We need a permanent pivot pin for a small hand tool, an eyelash curler; 500,000 a year.

Measured from the outer face of the left-hand flat, it passes through four steel layers, each 1.2 mm thick. The first belongs to the handle and has a 2.4 mm hole. The next two are the lever, also with 2.4 mm holes. The last is the handle again, with a 2.05 mm hole, and its outer face lies at 4.95 mm. The lever must swing freely by hand, with 0.15 mm side play in all, and stay that way for 10,000 closings.

The worst load comes when someone pulls the tool open too far: about 240 N across the pin, shared by the two handle flats. Both ends are seen and touched, so neither may be sharp. The tool is plated after assembly.

If the pin clamped all four layers, the lever would bind. So it has a shoulder. The body is 2.3 mm across and 3.75 mm long: three flats and the 0.15 mm play. A 2.0 mm tail passes through the last flat, which is clamped between the shoulder and the set end. The play then depends on a headed length, as long as the tail isn't set so hard that the narrow shoulder yields.

Half the 240 N crosses the tail: 120 / 3.14 mm² = 38 MPa in shear, which soft C10C steel carries easily. Softness matters more, because the tail has to spread. Its end is hollow, with a 1.4 mm bore and a 0.3 mm wall, and rolls outwards to 3.1 mm, 1.55 times its diameter. That gives a smooth rim without a heavy blow.

The other end is a low oval head, 3.6 mm across and 0.6 mm high. Head, step and bore are all cold headed, with no machining.

CAD program (CadQuery, mm):

```python
"""Rivet. As set: the hollow tail is rolled over, and clamps the right flat against the shoulder."""

import cadquery as cq

FLAT_T = 1.2
SIDE_PLAY = 0.075  # set by the rivet's shoulder
SLOT_X = FLAT_T + SIDE_PLAY  # inner face of a handle flat
CHEEK_X = SLOT_X + FLAT_T  # outer face
PIVOT_HOLE, TAIL_HOLE = 2.4, 2.05  # for the rivet's body, and for its tail in the right flat; 0.8 of metal stays beside them
RIVET_D, RIVET_TAIL = PIVOT_HOLE - 0.1, TAIL_HOLE - 0.05  # the tail is wide enough to roll over without splitting
RIVET_HEAD, RIVET_K, RIVET_POINT = 3.6, 0.6, 0.4  # the oval head, and the cone that ends the bore
RIVET_BORE, ROLL_D, ROLL_H = 1.4, 3.1, 0.55

# z = 0 is the underside of the head
shoulder, grip = CHEEK_X + SLOT_X, 2 * CHEEK_X
across, wall = (ROLL_D - RIVET_BORE) / 2, (RIVET_TAIL - RIVET_BORE) / 2
roll_x = (ROLL_D - across) / 2  # middle of the rolled section
roll_z = -grip - (ROLL_H - across / 2)  # where its straight walls meet the arcs

crown = RIVET_K - RIVET_K / 4  # rise of the oval head above its rim
crown_r = ((RIVET_HEAD / 2) ** 2 + crown**2) / (2 * crown)
crown_mid = (RIVET_HEAD / 4, RIVET_K - crown_r + (crown_r**2 - (RIVET_HEAD / 4) ** 2) ** 0.5)

result = (
    cq.Workplane("XZ")
    .moveTo(0, RIVET_K)
    .threePointArc(crown_mid, (RIVET_HEAD / 2, RIVET_K / 4))
    .lineTo(RIVET_HEAD / 2, 0)
    .lineTo(RIVET_D / 2, 0)
    .lineTo(RIVET_D / 2, -shoulder)
    .lineTo(RIVET_TAIL / 2, -shoulder)
    # the rolled tail
    .lineTo(RIVET_TAIL / 2, roll_z)
    .threePointArc((roll_x, -grip - ROLL_H + wall), (ROLL_D / 2 - wall, roll_z))
    .lineTo(ROLL_D / 2 - wall, -grip)
    .lineTo(ROLL_D / 2, -grip)
    .lineTo(ROLL_D / 2, roll_z)
    .threePointArc((roll_x, -grip - ROLL_H), (RIVET_BORE / 2, roll_z))
    # the bore
    .lineTo(RIVET_BORE / 2, -grip)
    .lineTo(0, RIVET_POINT - grip)
    .close()
    .revolve(360, (0, 0, 0), (0, 1, 0))
)
```
